- Spans a robot's box under the lid and carries the sonar's motor, mast and two boards.
- Datum: the motor's axis, in the lid's underside; z up.
- Rests at z −2 on two rails that reach in to y ±107.5; M3 screws from above at (±35, ±114).
- Motor below, on a 57 mm square spacer; mast foot above, 60 x 57. Four M4 screws on a 47.1 mm square clamp all three. The spacer's opening for the shaft is 38.3 mm.
- Boards hang with their faces at z −10: 104 x 64 at (0, −70), holes 94 x 54 apart; 66 x 46 at (0, 76), holes 56 x 36 apart.
- Two 2 mm leads pass, gripped, at (37, 34) and (24, −34).
- Load: 7 N, plus 100 N from a hand.
- One a year. The lid lies flat on it.

Mast and motor need a seat that does not dip when someone leans on the lid. Flat 2 mm sheet over 228 mm would, so I fold two flanges down, 16 mm deep, along a bridge 116 mm wide. The wider board then hangs between them with 4 mm to spare at each side.

The weakest section is across the shaft's hole. With 107 N in the middle it takes 6,100 N mm on about 280 mm³, or 22 MPa, light work for 5052-H32.

The flanges stop at y ±104, short of the rails. Only a flat tongue, 100 mm wide, runs on to ±120 and lies on them. Its screws are countersunk, as the lid rests on the same face.

All is laser-cut before folding except the countersinks and the standoffs' 4.2 mm holes, which are drilled. The leads get 7 mm holes for gripping grommets.

CAD program (FreeCAD, mm):

```python
"""Scanner bridge."""

import FreeCAD as App
import Part
from FreeCAD import Vector

PLATE_T = 2
CLEAR = {3: 3.4, 4: 4.5, 5: 5.5}  # clearance holes, ISO 273
SUNK_D = 2.24 * 3  # countersink for M3, ISO 10642
CLINCH_D = 4.2  # hole for self-clinching M3 nuts and standoffs
LEAD_GROMMET_HOLE = 7
BRIDGE_W, BRIDGE_L, BRIDGE_H, BRIDGE_FLANGE_L = 116, 240, 16, 208
STEPPER_PILOT_D = 38.1
STEPPER_SQUARE = 47.1
STEPPER_BOLTS = [(i * STEPPER_SQUARE / 2, j * STEPPER_SQUARE / 2) for i in (-1, 1) for j in (-1, 1)]
BRIDGE_SCREWS = [(x, y) for x in (-35, 35) for y in (-114, 114)]
INDEX_LEAD = (24, -34)
LID_LEAD = (37, 34)
BOARD_INSET = 5
BOARDS = {
    "Scanner board": (104, 64, (0, -70)),
}
RANGER_L, RANGER_W, RANGER_AT = 66, 46, (0, 76)
SIDES = (-1, 1)


def block(width, length, bottom, top):
    """A box that is centred on the Z axis."""
    return Part.makeBox(width, length, top - bottom, Vector(-width / 2, -length / 2, bottom))


def folded(width, length, height, t):
    """A sheet that is folded down along both sides. Its inside radius is t."""
    outer = block(width, length, -height, 0)
    inner = block(width - 2 * t, length + 2, -height - 1, -t)
    bends = []
    for shape, top, radius in ((outer, 0, 2 * t), (inner, -t, t)):
        edges = [e for e in shape.Edges
                 if abs(e.CenterOfMass.z - top) < 1e-6 and abs(e.CenterOfMass.y) < 1e-6]
        bends.append(shape.makeFillet(radius, edges))
    return bends[0].cut(bends[1])


def mounting_holes(length, width):
    return [(i * (length / 2 - BOARD_INSET), j * (width / 2 - BOARD_INSET)) for i in SIDES for j in SIDES]


def standoff_feet(length, width, place):
    """Where a board's standoffs are pressed into the sheet that carries it."""
    return [(place[0] + x, place[1] + y) for x, y in mounting_holes(length, width)]


def hole(radius, x=0, y=0):
    return Part.makeCylinder(radius, PLATE_T + 2, Vector(x, y, -PLATE_T - 1))


BRIDGE_STANDOFFS = standoff_feet(*BOARDS["Scanner board"]) + standoff_feet(RANGER_L, RANGER_W, RANGER_AT)

plate = block(BRIDGE_W - 8 * PLATE_T, BRIDGE_L, -PLATE_T, 0)
corners = [e for e in plate.Edges if abs(e.CenterOfMass.z + PLATE_T / 2) < 1e-6]
plate = plate.makeFillet(4, corners)
bridge = folded(BRIDGE_W, BRIDGE_FLANGE_L, BRIDGE_H, PLATE_T).fuse(plate).removeSplitter()

holes = [hole(STEPPER_PILOT_D / 2 + 0.1)]
holes += [hole(CLEAR[4] / 2, x, y) for x, y in STEPPER_BOLTS]
holes += [hole(CLEAR[3] / 2, x, y) for x, y in BRIDGE_SCREWS]
holes += [hole(CLINCH_D / 2, x, y) for x, y in BRIDGE_STANDOFFS]
holes += [hole(LEAD_GROMMET_HOLE / 2, x, y) for x, y in (LID_LEAD, INDEX_LEAD)]
bridge = bridge.cut(holes)

sunk_depth = (SUNK_D - CLEAR[3]) / 2  # 90 degree countersink
bridge = bridge.cut([Part.makeCone(CLEAR[3] / 2, SUNK_D / 2, sunk_depth, Vector(x, y, -sunk_depth))
                     for x, y in BRIDGE_SCREWS])

result = bridge.removeSplitter()
Part.show(result)
```
